The rod of a small hydraulic knee damper joins a bronze piston to a steel eye. The piston's end face is the datum; the eye's face lies 47.3 mm away. Both have a blind M7 × 0.75 hole with 8.2 mm of thread. In between, the rod slides 25.9 mm through a 10 mm lined guide bush, an O-ring and a wiper. When the damper is fully out, the guide's face stands 3 mm from the piston, and nothing on the rod may touch it. The worst load is 10.3 kN, pushing the piston. The bronze should see no more than about 120 MPa. Piston and eye are both tightened with the guide already on the rod, so it must be possible to hold the rod without marking the sealing surface. Quantity: 400 a year.

The seal wants a hard, smooth surface that won't rust, so the rod is 420 stainless: turned, hardened, ground to 9.98 mm for the bush and polished. It needs no plating that could flake.

The push must not go through the threads. Against the bronze the rod has a 14 mm collar, whose 106 mm² of contact gives 10 300 / 106 = 97 MPa; the bare 10 mm rod would offer only 40 mm². The collar is 2 mm thick and so stays 1 mm clear of the guide. Two flats on it, 12 mm across, take a thin spanner during tightening, well away from the seals.

At the other end the steel eye bears on the rod's plain shoulder, at 300 MPa. Each end has an M7 × 0.75 thread, 7 mm long with a relief at the shoulder, so the faces seat fully.

CAD program (CadQuery, mm):

```python
"""Piston rod."""

import math
import cadquery as cq

TOP_PIN, ROD_PIN = (3, 167), (-22, -2)
DAMPER_L = math.dist(TOP_PIN, ROD_PIN)
ROD_D = 10
GLAND_TOP = 105.5
ROD_EYE_L = 21
ROD_THREAD = 7
ROD_END = 7
PISTON_L, ROD_COLLAR, OVERTRAVEL = 12, (14, 2), 1  # the collar stays clear of the guide when the damper is fully out
ROD_FLATS = 12  # across two flats on the collar, for a thin spanner; they never reach a seal
ROD_GROUND = ROD_D - 0.02  # f7, for the wrapped bush
PISTON_TOP = GLAND_TOP - OVERTRAVEL - ROD_COLLAR[1] - PISTON_L
ROD_L = round(DAMPER_L - ROD_EYE_L - PISTON_TOP - PISTON_L, 2)  # between its shoulders


def grooved(d, z, depth, width):
    """A groove from z in a turned profile; a negative depth in a bore."""
    return (d, z), (d - 2 * depth, z), (d - 2 * depth, z + width), (d, z + width)


def turned(profile):
    """A piece turned about Z, from its outside as (diameter, z) from the lower end."""
    points = [(0, profile[0][1]), *((d / 2, z) for d, z in profile), (0, profile[-1][1])]
    return cq.Workplane("XZ").polyline(points).close().revolve(360, (0, 0), (0, 1))


ROD_ROOT = ROD_THREAD - 1
ROD_RELIEF = 1.2
ROD = ((ROD_ROOT, -ROD_END), (ROD_THREAD, 0.5 - ROD_END), (ROD_THREAD, -ROD_RELIEF), (ROD_ROOT, -ROD_RELIEF), (ROD_ROOT, 0), (ROD_COLLAR[0], 0), ROD_COLLAR,
       *grooved(ROD_GROUND, ROD_COLLAR[1], 0.25, OVERTRAVEL)[1:], (ROD_GROUND, ROD_L - 0.6), (ROD_D - 0.4, ROD_L), (ROD_ROOT, ROD_L),
       (ROD_ROOT, ROD_L + ROD_RELIEF), (ROD_THREAD, ROD_L + ROD_RELIEF), (ROD_THREAD, ROD_L + ROD_END - 0.5), (ROD_ROOT, ROD_L + ROD_END))

flats = (
    cq.Workplane("XY")
    .rarray(ROD_FLATS + ROD_COLLAR[0], 1, 2, 1)
    .rect(ROD_COLLAR[0], 2 * ROD_COLLAR[0])
    .extrude(ROD_COLLAR[1])
)

result = turned(ROD).cut(flats)
```
